At each end of a row of three AA cells in a toy, a contact must carry 1.2 A at start from the cell to a push-on terminal made for a 2.8 x 0.3 mm tab and 6.3 mm long; one design has to serve the plus end and the minus end, where a coil spring of 3.8 mm inside diameter is soldered on, and 100,000 are needed a year. Measured from the cell's axis toward the bay's floor, the contact slides into a slot 13.8 mm wide and 0.37 thick that ends at 5.5 mm, and the floor lies from 7.3 to 8.9 mm with a 3.8 x 1.2 mm opening through it. The cell presses with up to 5.8 N, and ledges 1.5 mm above the end wall must keep a reversed cell's flat end from touching.

The terminal sets the sheet at 0.3 mm. Brass stamps cleanly and conducts well, and nickel plating keeps the contact face and takes solder. A progressive die cuts and forms it in one pass.

The plate is 13.84 x 11 mm, a light push fit between the slot's sides. A 0.2 mm tooth on each edge slopes on the leading side and is square behind, so it slides in and bites when pulled back.

A dimple 0.6 mm high meets the plus button. Its top lies 0.9 mm above the wall, below the 1.5 mm ledges, so a reversed cell stays off it. Its base is 3.6 mm across, which centres the spring at the other end.

The 2.8 mm tab reaches 6.9 mm below the floor, enough for the terminal. At its 1.2 mm locking hole, 0.48 mm² carries 1.2 A, or 2.5 A/mm².

The model, in CadQuery:

```python
"""End contact."""

import cadquery as cq

PITCH = 15
TIGHT = 0.04                    # interference of a push fit
CONTACT_THICK = 0.3
CONTACT_HIGH = 11
STEM = 1.2
DIMPLE_D, DIMPLE_HIGH, TOOTH = 2.4, 0.6, (0.2, 0.8, 2)
TAG_WIDE, TAG_END, TAG_HOLE = 2.8, 15.8, 1.2                    # a 2.8 x 0.3 tab for a push-on terminal


def grid(columns, rows):
    return [((i - (columns - 1) / 2) * PITCH, (j - (rows - 1) / 2) * PITCH) for i in range(columns) for j in range(rows)]


def contact_outline(cells, tag):
    """The blank's corners, with their radii: a tooth on each side bites into the slot's side, a tab points to +y."""
    x, y, (bite, long, at) = (cells * PITCH - STEM + TIGHT) / 2, CONTACT_HIGH / 2, TOOTH
    half = [(x, -y, 0.5), (x, at, 0), (x + bite, at, 0), (x, at + long, 0), (x, y, 0.5)]
    if tag:
        half += [(TAG_WIDE / 2, y, 0.3), (TAG_WIDE / 2, TAG_END, 1)]
    return half + [(-u, v, r) for u, v, r in half[::-1]]


cells = 1
tag = True

corners = contact_outline(cells, tag)
strip = cq.Workplane("XY").polyline([(u, v) for u, v, _ in corners]).close().extrude(CONTACT_THICK)
for u, v, r in corners:
    if r:
        strip = strip.edges(cq.selectors.NearestToPointSelector((u, v, CONTACT_THICK / 2))).fillet(r)
if tag:
    strip = strip.cut(
        cq.Workplane("XY").center(0, TAG_END - TAG_WIDE / 2).circle(TAG_HOLE / 2).extrude(CONTACT_THICK)
    )

cone = cq.Solid.makeCone(DIMPLE_D / 2 + DIMPLE_HIGH, DIMPLE_D / 2, DIMPLE_HIGH)
dimples = cq.Workplane("XY").pushPoints(grid(cells, 1)).eachpoint(lambda loc: cone.moved(loc))
result = strip.union(dimples.translate((0, 0, CONTACT_THICK))).cut(dimples)
```
